- Carries a small servo motor in a robot's wrist and lets its toothed belt be tensioned.
- Datum: motor axis at mid-adjustment; x along the belt, mm.
- Motor: 40 square flange, Ø30 spigot 2.5 long, four Ø4.5 holes on Ø46 at 45°; screwed on from the motor's side.
- Housing: flat seat with M4 threads at (±12, ±35), over a window 60 high in y.
- Belt: needs 2 of travel either way; pulls the shaft with up to 160 N.
- Room: the seat's edge is 27 from the axis on one side, another motor 34 on the other; 86 in y.
- Under a sealed cover.
- Two per robot, 600 a year.

The motor has to slide along the belt and then stay put. A flat plate with four slots does that: slacken four screws, pull, tighten. Friction under the heads holds far more than the belt's 160 N.

I laser-cut it from 4 mm S235. The motor's screws come from its own side, so the plate carries their M4 threads, and 4 mm gives one full diameter of thread. Aluminium would strip sooner.

At 82 mm long it spans the 60 mm window with 11 mm resting at each end. At 42 mm wide it covers the motor's flange and, with 2 mm of travel, still clears both the seat's edge and the other motor. The slots are 4.5 mm wide and let the plate move 2 mm either way. The centre hole is 30.3 mm, an easy fit on the spigot that a laser can hold. Zinc plating is enough under the cover.

CAD program (OpenSCAD, mm):

```openscad
// Wrist motor plate.

$fn = 96;

eps = 0.01;

// Servo
spigot = 30;
pcd = 46;
screw = 4;

WRIST_PLATE = [42, 82, 4];
corner_radius = 4;
WRIST_PLATE_SPOTS = corners(24, 70);

slide = 2;
slot_radius = 2.25;
spigot_clearance = 0.15;  // on the radius

function corners(width, height) =
    [for (p = [[1, -1], [1, 1], [-1, 1], [-1, -1]]) [p[0] * width / 2, p[1] * height / 2]];

function polar(radius, angle) = [radius * cos(angle), radius * sin(angle)];

function ring(pcd, count, start = 0) =
    [for (k = [0 : count - 1]) polar(pcd / 2, start + k * 360 / count)];

// A rounded rectangle
module oblong(width, height, radius) {
    hull()
        for (p = corners(width - 2 * radius, height - 2 * radius))
            translate(p) circle(radius);
}

module slot() {
    hull()
        for (x = [-slide, slide])
            translate([x, 0]) circle(slot_radius);
}

// A plate whose slots let the motor slide 2 mm either way to tension its belt.
module motor_plate() {
    difference() {
        linear_extrude(WRIST_PLATE[2])
            difference() {
                oblong(WRIST_PLATE[0], WRIST_PLATE[1], corner_radius);
                for (p = WRIST_PLATE_SPOTS)
                    translate(p) slot();
                circle(spigot / 2 + spigot_clearance);
            }

        // tapped holes for the motor's screws
        for (p = ring(pcd, 4, 45))
            translate([p[0], p[1], -eps])
                cylinder(d = screw, h = WRIST_PLATE[2] + 2 * eps);
    }
}

motor_plate();
```
